An outdoor camera head turns on a fixed upright spindle. This part hangs under the head and holds the bearings.

Datum: head's underside, on the axis; z up.

- Head floor: 8 mm thick, 44 mm hole, four M4 threads right through it on a 52 mm circle. The joint must keep rain out.
- Two bearings, 25 × 37 × 7: one with its top at z 14, under a 1 mm spacer and the drive wheel, whose 36 mm hub begins at z 15, the other with its foot at z −30, on the spindle's shoulder.
- Below that shoulder the spindle is 28 mm thick; a 28 × 37 × 6 lip seal runs on it.
- Mast cover hole: 64 mm. The spindle's flange begins at z −41.
- Load: 200 N sideways at z 103.
- Screws go in from below.
- 150 a year.

200 N at z 103, with bearing centres 37 mm apart, loads the upper bearing with about 700 N and the lower with 500 N. Both seats must be in line, so they are one 36.99 mm bore through one turned piece. Two grooves for bore circlips locate the outer rings from between them, which leaves the bore without a shoulder. It runs on down to take the seal.

A 44 mm spigot centres the neck in the head floor and rises to z 14.5, round the upper bearing. An O-ring groove on it keeps rain out of the 44 mm hole: 1.2 mm of space for a 1.5 mm ring. The four screw threads pass through the floor outside that ring, so the screws must be set with medium thread-locker, which seals them.

The body is 62 mm across and 38 mm long. That leaves 1 mm of air in the mast cover and 1.25 mm of wall outside the 7.5 mm holes for the screw heads. Those holes go 26 mm deep, so short M4 screws clamp only 12 mm.

6061 is light, turns well and takes anodising.

The part in FreeCAD (millimetres):

```python
"""Neck."""

import math
import FreeCAD as App
import Part
from FreeCAD import Vector

CLEAR = {3: 3.4, 4: 4.5, 5: 5.5, 6: 6.6, 8: 8.4}  # clearance holes
LEAD_IN = 0.5
SEAT_PRESS = 0.01  # bearing seats, M7; between these and k5 shafts all ball bearings have C3 clearance


def sin(degrees):
    return math.sin(math.radians(degrees))


def cos(degrees):
    return math.cos(math.radians(degrees))


def circle_of(diameter, count, start=0):
    return [(diameter / 2 * cos(start + k * 360 / count), diameter / 2 * sin(start + k * 360 / count)) for k in range(count)]


HEAD_FLOOR = 8
HEAD_BEARING_D = 37
HEAD_BEARING_W = 7
HEAD_SEAT_D = HEAD_BEARING_D - SEAT_PRESS
NECK_D, NECK_L, NECK_SPIGOT, NECK_BOLTS, NECK_GRIP = 62, 38, 44, circle_of(52, 4, 45), 12
NECK_RING_Z = 2.5
NECK_RING_GROOVE = (41.6, 2)
BEARING_TOP = 6
NECK_BEARINGS = (-30, HEAD_FLOOR + BEARING_TOP - HEAD_BEARING_W)
NECK_CLIPS = (NECK_BEARINGS[0] + HEAD_BEARING_W, NECK_BEARINGS[1] - 1.5)


def half_section(*outlines):
    """The section of a round piece, from (radius, height) points."""
    points = [Vector(r, 0, z) for outline in outlines for r, z in outline]
    return Part.Face(Part.makePolygon(points + points[:1]))


def groove(radius, floor, start, width):
    return [(radius, start), (floor, start), (floor, start + width), (radius, start + width)]


NECK_TOP, NECK_GROOVE = HEAD_FLOOR + BEARING_TOP + 0.5, (39, 1.6)  # DIN 472 groove
NECK_OUT = [(NECK_D / 2 - LEAD_IN, -NECK_L), (NECK_D / 2, LEAD_IN - NECK_L), (NECK_D / 2, -LEAD_IN), (NECK_D / 2 - LEAD_IN, 0), (NECK_SPIGOT / 2 - 0.03, 0),
            (NECK_SPIGOT / 2 - 0.03, NECK_TOP - LEAD_IN), (NECK_SPIGOT / 2 - 0.03 - LEAD_IN, NECK_TOP)]
NECK_IN = [(HEAD_SEAT_D / 2 + LEAD_IN, -NECK_L), (HEAD_SEAT_D / 2, LEAD_IN - NECK_L), (HEAD_SEAT_D / 2, NECK_TOP - LEAD_IN), (HEAD_SEAT_D / 2 + LEAD_IN, NECK_TOP)]
NECK_GROOVES, NECK_COUNTERBORE = (NECK_CLIPS[0], NECK_CLIPS[1] - 0.1), 7.5

neck = half_section(NECK_OUT, NECK_IN[::-1]).revolve(Vector(0, 0, 0), Vector(0, 0, 1), 360)
for z in NECK_GROOVES:
    neck = neck.cut(Part.makeCylinder(NECK_GROOVE[0] / 2, NECK_GROOVE[1], Vector(0, 0, z)))
ring_groove = half_section(groove(NECK_SPIGOT / 2, NECK_RING_GROOVE[0] / 2, NECK_RING_Z - NECK_RING_GROOVE[1] / 2, NECK_RING_GROOVE[1]))
neck = neck.cut(ring_groove.revolve(Vector(0, 0, 0), Vector(0, 0, 1), 360))
for x, y in NECK_BOLTS:
    neck = neck.cut(Part.makeCylinder(CLEAR[4] / 2, NECK_L, Vector(x, y, -NECK_L)))
    neck = neck.cut(Part.makeCylinder(NECK_COUNTERBORE / 2, NECK_L - NECK_GRIP, Vector(x, y, -NECK_L)))

result = neck
Part.show(result)
```
